- Sloping top plate between the two sides of a quadcopter's protective cage. Pupils grab the craft here.
- Datum: plate centre, x along the slope, mm.
- Cage sides: 1.5 thick, inner faces 40 apart, each with three slots 5.3 × 1.65 at x 0 and ±31.25.
- A radio module is fixed on it with cable ties, wherever its size and aerial allow.
- The battery's top is about 10 below the plate's lower end.
- Load: 20 N when the craft is picked up.
- Outdoors; the plate sits high, so mass matters.
- 2,000 a year.

The 20 N lift is mild, so mass decides: 1.5 mm FR4, routed, with as much cut away as the ties can use.

The plate is 66.5 mm long, which puts its end tabs flush with its ends at ±31.25 mm. It has three 4 mm tabs a side, with bevelled tips and relieved roots.

Four slots of 30 × 5.6 mm run across it, two towards each end, so a module can be tied down in several places. Three 8 mm holes lighten the middle.

Across the weakest line, 36 mm of sheet remains. The lift at mid-span gives 20 × 40 / 4 / 13.5 = 15 MPa, so the openings cost no useful strength. The sheet between slots is 5.4 mm wide, and the strips along the cage sides are 5 mm.

The part in CadQuery (millimetres):

```python
"""Roof plate, drawn flat with its underside on z = 0; the brief's datum, the plate's centre, is at z = T / 2."""

import cadquery as cq

T = 1.5  # stock laminate, the core of a 1.6 board; each batch is measured and entered here, and the cage sides' slots are cut 0.15 wider
RELIEF_R = 0.6  # beside each tab, so that its shoulder seats
LEAD_IN = 0.4  # all round each tab's tip
CAGE_GAP = 40
CAGE_TAB = 4
ROOF_L = 66.5
ROOF_TAB_XS = (-(ROOF_L - CAGE_TAB) / 2, 0, (ROOF_L - CAGE_TAB) / 2)
ROOF_SLOT_XS, ROOF_HOLE, ROOF_HOLE_PITCH = (-25, -14, 14, 25), 8, 10
RUNG_SLOT = (30, 5.6)


def both_edges(xs, width):
    """Places at these values of x on both edges of a plate of this width."""
    return [(x, y) for x in xs for y in (-width / 2, width / 2)]


def reliefs(length, tab_xs, tab_length):
    """The cutter's dips into the shoulders, beside the tabs; the end tabs have a shoulder on one side only."""
    xs = [x + side * (tab_length / 2 + RELIEF_R) for x in tab_xs for side in (-1, 1)]
    return [x for x in xs if abs(x) < length / 2]


def tabbed(length, width, tab_xs, tab_length):
    """A plate between two others, with tabs on both edges."""
    return (
        cq.Workplane("XY")
        .box(length, width, T, centered=(True, True, False))
        .pushPoints(both_edges(reliefs(length, tab_xs, tab_length), width))
        .circle(RELIEF_R)
        .cutBlind(T)
        .pushPoints(both_edges(tab_xs, width + T))
        .rect(tab_length, T)
        .extrude(T)
        .faces("<Y or >Y")
        .edges()
        .chamfer(LEAD_IN)
    )


roof_plate = (
    tabbed(ROOF_L, CAGE_GAP, ROOF_TAB_XS, CAGE_TAB)
    .pushPoints([(x, 0) for x in ROOF_SLOT_XS])
    .slot2D(*RUNG_SLOT, angle=90)
    .cutBlind(T)
    .pushPoints([(0, -ROOF_HOLE_PITCH), (0, 0), (0, ROOF_HOLE_PITCH)])
    .circle(ROOF_HOLE / 2)
    .cutBlind(T)
)

result = roof_plate
```
